A dividing head's 160 mm chuck sits on this part, hand-cranked at about 1.3 rpm. Sizes in mm run rearward from the frame's front face, which takes its thrust.

- Frame: oiled iron bores, 120 diameter from 0 to 36.5 and 76 from 36.5 to 47. Oil enters each through a 5 hole, at 7 and at 42.
- Chuck, in front: recess 125 diameter, 4 deep; three M10 screws on 140.
- Worm wheel: bore 78, from 24 to 36; four M5 on 93, one 5 dowel.
- Nut: M75 × 1.5, from 49 to 56, behind a thrust ring.
- Index plate: register 72, from 56.5 to 61.5; six M5 on 58, one 5 dowel.
- Clamp hook: toe 5.5 thick, reaching in to radius 55, pulls rearward at 6 with 5.1 kN.
- 38 bar passes through; the chuck's bore is 42.
- Whole degrees are read against a mark on the frame.
- 950 N on the rear journal; 100 N m when clamped.
- 600 a year.

At 1.3 rpm plain journals are enough, so the spindle is one iron sand casting, turned and then ground 0.01 mm under its bores. The rear journal bears over 8 mm beside its oil groove: 950 / (76 × 8) = 1.6 MPa.

From the front journal the diameters step down toward the rear: 78 for the wheel, 76, M75, then 72 for the index plate. Wheel, thrust ring, nut and plate therefore all go on from behind.

The flange is 164 mm across, and its 14 mm thickness is tapped through for the M10 chuck screws. Its rim carries 360 engraved lines for whole degrees. Without figures a degree can only be found by counting, so every tenth line has its number, 0 to 350, 3 mm high, in the 5.5 mm of rim left in front of it. The numbers have their feet toward the chuck. The widest take 6.8 mm of the 14.3 mm from one tenth line to the next. A spigot of 124.98 mm, 3.5 mm high, centres the chuck without touching the floor of its 4 mm recess.

Behind the flange a groove 6 mm wide, down to 109 mm diameter, takes the hook's toe, which draws the flange onto the frame. The 44 mm bore leaves the chuck as the narrowest place.

The part in FreeCAD (millimetres):

```python
"""Spindle. Z runs forward from the frame's rear face; the frame's front face, from which the brief measures rearward, is at Z = 78."""

import FreeCAD as App
import Part
from FreeCAD import Vector
from math import cos, radians, sin

BODY_L = 78
WALL_FROM = 31
REAR_D, FRONT_D, FRONT_FROM = 76, 120, 58  # the two journals
FIT = 0.01
OIL_GROOVE_W = 2
OIL_GROOVE_DEEP = 1
REAR_OIL_Z = 36
WHEEL_BORE = 78
WHEEL_Z = 42
WHEEL_W = 12
WHEEL_PCD = 93
BORE = 44
TAIL_D, TAIL_Z, TAIL_PCD = 72, 16.5, 58
NUT_M = 75
NUT_PITCH = 1.5
NUT_Z = 22
NECK_D, FLANGE_D, FLANGE_T = 104, 164, 14
SPIGOT_D, SPIGOT_H, CHUCK_PCD, CHUCK_M = 125, 3.5, 140, 10  # back plate for a plain chuck 160, DIN 6350
NOSE_Z = BODY_L + FLANGE_T
CLAMP_GROOVE_D, CLAMP_GROOVE_Z = 109, 72  # takes the clamp's hook and spreads the oil
SCREW_M = 5
SCREW_DEEP = 12
DOWEL_D = 5
DOWEL_IN = 9
WHEEL_SCREWS, WHEEL_DOWEL, TAIL_SCREWS, TAIL_DOWEL = range(0, 360, 90), 45, range(30, 360, 60), 0
TICK_W, TICK_DEEP = 0.3, 0.2
DEGREE_TICKS = [(a, 8 if a % 10 == 0 else 6 if a % 5 == 0 else 4) for a in range(360)]
FIGURE_H, FIGURE_W, FIGURE_LINE, FIGURE_STEP = 3, 1.8, 0.4, 1.75  # the step from figure to figure is in degrees
FIGURE_Z = NOSE_Z - 1.75  # the figures' feet; their heads point to the frame
FIGURES = {  # the windows in each figure's block: from and to across, from and to upward, counted in edges of its lines
    "0": [(1, 4, 1, 4)], "1": [(0, 2, 0, 5), (3, 5, 0, 5)], "2": [(1, 5, 1, 2), (0, 4, 3, 4)], "3": [(0, 4, 1, 2), (0, 4, 3, 4)],
    "4": [(0, 4, 0, 2), (1, 4, 3, 5)], "5": [(0, 4, 1, 2), (1, 5, 3, 4)], "6": [(1, 4, 1, 2), (1, 5, 3, 4)], "7": [(0, 4, 0, 4)],
    "8": [(1, 4, 1, 2), (1, 4, 3, 4)], "9": [(0, 4, 1, 2), (1, 4, 3, 4)],
}
CHUCK_AT = 120
JAWS = (0, 120, 240)
CHUCK_BOLTS = [CHUCK_AT + 30 + a for a in JAWS]
PITCH = {4: 0.7, 5: 0.8, 6: 1, 8: 1.25, 10: 1.5}  # ISO 261
UP, DOWN = Vector(0, 0, 1), Vector(0, 0, -1)


def polar(r, angle):
    return r * cos(radians(angle)), r * sin(radians(angle))


def around(d, angles, z=0):
    return [Vector(*polar(d / 2, a), z) for a in angles]


def outline(*corners):
    """A polygon; a third number at a corner is a chamfer."""
    ends = [Vector(c[0], 0, c[1]) for c in corners]
    points = []
    for i, corner in enumerate(ends):
        if len(corners[i]) == 3:
            for other in (ends[i - 1], ends[(i + 1) % len(ends)]):
                points.append(corner + (other - corner).normalize() * corners[i][2])
        else:
            points.append(corner)
    return Part.Face(Part.makePolygon(points + points[:1]))


def section(*corners):
    """The half section of a turned piece, from corners (diameter, z)."""
    return outline(*[(d / 2, *rest) for d, *rest in corners])


def turned(face):
    return face.revolve(Vector(0, 0, 0), UP, 360)


def drilled(place, way, d, depth):
    return Part.makeCylinder(d / 2, depth, place, way)


def tapped(place, way, m, depth):
    pitch = PITCH[m]
    return [drilled(place, way, m, depth), drilled(place, way, m - pitch, depth + 2 * pitch)]


def reamed(place, way, d, depth):
    return [drilled(place, way, d, depth), drilled(place, way, round(d) - 0.2, depth + 1)]


def groove(d, z, width):
    return turned(section((d, z), (d + 20, z), (d + 20, z + width), (d, z + width)))


def relief(m, pitch):
    """Diameter and width of the groove in which a thread runs out."""
    return m - 1.6 * pitch, 2 * pitch


def tick(d, angle, z):
    """The V of an engraved line on diameter d."""
    turn = App.Rotation(UP, angle)
    return [turn.multVec(Vector(d / 2 + out * TICK_DEEP, side * TICK_W, z)) for out, side in ((-1, 0), (1, -1), (1, 1))]


def engraved(d, ticks, z):
    lines = []
    for a, length in ticks:
        points = tick(d, a, z)
        lines.append(Part.Face(Part.makePolygon(points + points[:1])).extrude(Vector(0, 0, length)))
    return lines


def figure(digit, angle):
    """The cutter for one figure on the flange's rim: a block less its windows."""
    across, upward = [(0, FIGURE_LINE, (size - FIGURE_LINE) / 2, (size + FIGURE_LINE) / 2, size - FIGURE_LINE, size) for size in (FIGURE_W, FIGURE_H)]
    boxes = []
    for left, right, low, high in [(0, 5, 0, 5)] + FIGURES[digit]:
        corner = Vector(FLANGE_D / 2 - TICK_DEEP, FIGURE_W / 2 - across[right], FIGURE_Z - upward[high])
        boxes.append(Part.makeBox(2 * TICK_DEEP, across[right] - across[left], upward[high] - upward[low], corner))
    shape = boxes[0].cut(boxes[1:])
    shape.rotate(Vector(0, 0, 0), UP, angle)
    return shape.Solids


def numbered(ticks):
    """The number of every tenth line, centred in front of it."""
    figures = []
    for a, length in ticks:
        if a % 10 == 0:
            number = str(a)
            for k, digit in enumerate(number):
                figures += figure(digit, a - (k - (len(number) - 1) / 2) * FIGURE_STEP)
    return figures


def spindle_section(grind=0):
    tail, rear, front, seat, spigot = [d + 2 * grind for d in (TAIL_D - FIT, REAR_D - FIT, FRONT_D - FIT, WHEEL_BORE - FIT, SPIGOT_D - 0.02)]
    back, nose = BODY_L - grind, NOSE_Z + grind
    return section((BORE, TAIL_Z, 0.5), (tail, TAIL_Z, 0.5), (tail, NUT_Z), (NUT_M, NUT_Z, 1), (NUT_M, WALL_FROM + 0.5), (rear, WALL_FROM + 0.5),
                   (rear, WHEEL_Z), (seat, WHEEL_Z, 0.5), (seat, WHEEL_Z + WHEEL_W), (NECK_D, WHEEL_Z + WHEEL_W, 0.5),
                   (NECK_D, FRONT_FROM), (front, FRONT_FROM, 1), (front, back), (FLANGE_D, back, 0.5), (FLANGE_D, nose, 0.5),
                   (spigot, nose), (spigot, NOSE_Z + SPIGOT_H, 0.5), (BORE, NOSE_Z + SPIGOT_H, 1))


spindle = turned(spindle_section())
d, width = relief(NUT_M, NUT_PITCH)
spindle = spindle.cut([
    groove(d, WALL_FROM + 0.5 - width, width),
    groove(REAR_D - 2 * OIL_GROOVE_DEEP, REAR_OIL_Z - OIL_GROOVE_W / 2, OIL_GROOVE_W),
    groove(CLAMP_GROOVE_D, CLAMP_GROOVE_Z, BODY_L - CLAMP_GROOVE_Z),
]).removeSplitter()

holes = []
for d, screws, dowel, z in ((WHEEL_PCD, WHEEL_SCREWS, WHEEL_DOWEL, WHEEL_Z + WHEEL_W), (TAIL_PCD, TAIL_SCREWS, TAIL_DOWEL, TAIL_Z)):
    for place in around(d, screws, z):
        holes += tapped(place, UP, SCREW_M, SCREW_DEEP)
    holes += reamed(around(d, [dowel], z)[0], UP, DOWEL_D, DOWEL_IN + 1)
for place in around(CHUCK_PCD, CHUCK_BOLTS, NOSE_Z):
    holes.append(drilled(place, DOWN, CHUCK_M, FLANGE_T))
spindle = spindle.cut(holes).removeSplitter()

spindle = spindle.cut(engraved(FLANGE_D, DEGREE_TICKS, BODY_L))
spindle = spindle.cut(numbered(DEGREE_TICKS))

result = spindle
Part.show(result)
```
